In the gear train of a 2 g RC servo, this gear idles at 1,100 rpm on the sensor's 0.8 mm steel shaft, which itself only rocks. It rests at height zero on a 2.6 mm boss, under a loose 0.2 mm washer and an output gear whose underside is at 2.25 mm. A pinion 4.2 mm away (12 teeth, module 0.15, 20°, shift +0.5, height -0.2 to 0.85) drives it at about 3.7:1, and on that same axis it turns a wheel (42 teeth, module 0.15, no shift, addendum 1.2 modules, height 1.0 to 2.0) at about 3.2:1, with 2.3 mN·m at stall. A round wall leaves a radius of 3.48 mm. Volume is 200,000 a year.

The wall and the shared centre distance are the hard limits. A ratio of 3.7 from 12 teeth asks for 44, but an unshifted 44-tooth wheel would be 3.48 mm in radius and touch the wall. It would also need a centre distance of 4.275 mm with this pinion. Shifting the wheel in by half a module solves both: the radius drops to 3.405 mm and the centres are 4.2 mm.

The driving pinion has 13 teeth, shifted out by half a module for thicker roots and the same 4.2 mm. It starts above the 0.8 mm wheel and ends at 1.9 mm, which leaves 0.15 mm of end play after the washer.

Acetal runs directly on the steel shaft in a 0.82 mm bore and carries the roughly 2.4 N at the pinion's teeth. The gear is moulded in one piece. Its three gate wells lie outside the 2.6 mm boss, so no gate stub can drag there.

The model, in FreeCAD:

```python
"""Second gear."""

import FreeCAD as App
import Part
from FreeCAD import Vector
from math import acos, cos, degrees, radians, sin, tan

UPPER_SEAM = 10.3
SLIP = 0.02
FINE_MODULE = 0.15
PRESSURE_ANGLE = 20
SECOND_PINION = 13
SECOND_WHEEL = 44
PINION_SHIFT, ROOT_ROUND = 0.5, 0.3  # in modules
PINION_FORM, WHEEL_FORM = (PINION_SHIFT, 0.95, 1.35), (0, 1.2, 1.2)  # shift, addendum and dedendum, in modules
SECOND_FORM = (-PINION_SHIFT, *WHEEL_FORM[1:])  # the second wheel, shifted in to keep the same centres
BACKLASH = 0.01  # in each mesh
SHAFT_D = 0.8  # the potentiometer's
RUNNING = 0.02
END_PLAY = 0.1
FACE = 0.8
PINION_FACE = 1.1
LEAD_IN, TOOTH_LEAD = 0.2, 0.15  # at the gears' bores, and at the upper ends of the pinions' teeth
WELLS, WELL_R, WELL_D, WELL_DEPTH = 3, 1.7, 0.7, 0.1  # the gates lie sunk under each wheel
STAGE = FACE + 2 * END_PLAY  # from wheel to wheel
FIRST_Z = UPPER_SEAM + END_PLAY  # the undersides of the stack follow from here
SECOND_Z = FIRST_Z + STAGE
WASHER_Z = SECOND_Z + FACE + PINION_FACE


def polar(radius, angle, z=0):
    return Vector(radius * cos(radians(angle)), radius * sin(radians(angle)), z)


def end_bevel(inner, outer, top, drop):
    """The ring that bevels the upper end of teeth, from one radius out to another."""
    corners = [Vector(inner, 0, top), Vector(outer, 0, top - drop), Vector(outer, 0, top)]
    profile = Part.Face(Part.makePolygon(corners + corners[:1]))
    return profile.revolve(Vector(0, 0, 0), Vector(0, 0, 1), 360)


def tooth_radii(module, teeth, form):
    """Root and tip."""
    shift, addendum, dedendum = form
    return module * (teeth / 2 + shift - dedendum), module * (teeth / 2 + shift + addendum)


def gear_outline(module, teeth, form, z, turn=0):
    """Involute spur teeth with round roots; the first is centred on +x, or so many degrees past it."""
    pitch, pressure = module * teeth / 2, radians(PRESSURE_ANGLE)
    base, (root, tip) = pitch * cos(pressure), tooth_radii(module, teeth, form)

    def half_tooth(radius):
        roll = acos(min(base / radius, 1))
        at_pitch = (2 * form[0] * module * tan(pressure) - BACKLASH / 2) / (2 * pitch)
        return 90 / teeth + degrees(at_pitch + tan(pressure) - pressure - tan(roll) + roll)

    foot = root + ROOT_ROUND * module
    start = max(base, foot)
    flank = [start + (tip - start) * (k / 4) ** 1.5 for k in range(5)]
    edges = []
    for k in range(teeth):
        centre, gap = turn + k * 360 / teeth, turn + (k + 0.5) * 360 / teeth
        rising = [polar(r, centre - half_tooth(r), z) for r in flank]
        falling = [polar(r, centre + half_tooth(r), z) for r in reversed(flank)]
        first_foot = polar(foot, centre - half_tooth(foot), z)
        last_foot = polar(foot, centre + half_tooth(foot), z)
        next_foot = polar(foot, 2 * gap - centre - half_tooth(foot), z)
        if foot < base:
            edges.append(Part.LineSegment(first_foot, rising[0]).toShape())
        edges.append(Part.Arc(*rising[:3]).toShape())
        edges.append(Part.Arc(*rising[2:]).toShape())
        edges.append(Part.LineSegment(rising[-1], falling[0]).toShape())
        edges.append(Part.Arc(*falling[:3]).toShape())
        edges.append(Part.Arc(*falling[2:]).toShape())
        if foot < base:
            edges.append(Part.LineSegment(falling[-1], last_foot).toShape())
        edges.append(Part.Arc(last_foot, polar(root, gap, z), next_foot).toShape())
    return Part.Face(Part.Wire(edges))


def pinion_teeth(module, teeth, z, top):
    """The bevel at their upper ends leads the wheel into mesh, and leaves a small thrust face."""
    root, tip = tooth_radii(module, teeth, PINION_FORM)
    pinion = gear_outline(module, teeth, PINION_FORM, z).extrude(Vector(0, 0, top - z))
    return pinion.cut(end_bevel(root - SLIP, tip + SLIP, top, TOOTH_LEAD))


def wheel_teeth(module, teeth, face, form=WHEEL_FORM):
    """A wheel with a gap on the x axis. A ring of wells in its underside keeps the torn gates below the face."""
    wheel = gear_outline(module, teeth, form, 0, 180 / teeth).extrude(Vector(0, 0, face))
    for k in range(WELLS):
        well = Part.makeCone(WELL_D / 2, WELL_D / 2 - WELL_DEPTH, WELL_DEPTH, polar(WELL_R, k * 360 / WELLS))
        wheel = wheel.cut(well)
    return wheel


def running_bore(shaft, height):
    radius = (shaft + RUNNING) / 2
    bore = Part.makeCylinder(radius, height)
    return bore.fuse(Part.makeCone(radius + LEAD_IN, radius, LEAD_IN)).removeSplitter()


def make_second_gear():
    """Free on the potentiometer's shaft"""
    gear = wheel_teeth(FINE_MODULE, SECOND_WHEEL, FACE, SECOND_FORM)
    gear = gear.fuse(pinion_teeth(FINE_MODULE, SECOND_PINION, FACE, WASHER_Z - SECOND_Z))
    gear = gear.cut(running_bore(SHAFT_D, WASHER_Z - SECOND_Z))
    return gear.removeSplitter()


result = make_second_gear()
Part.show(result)
```
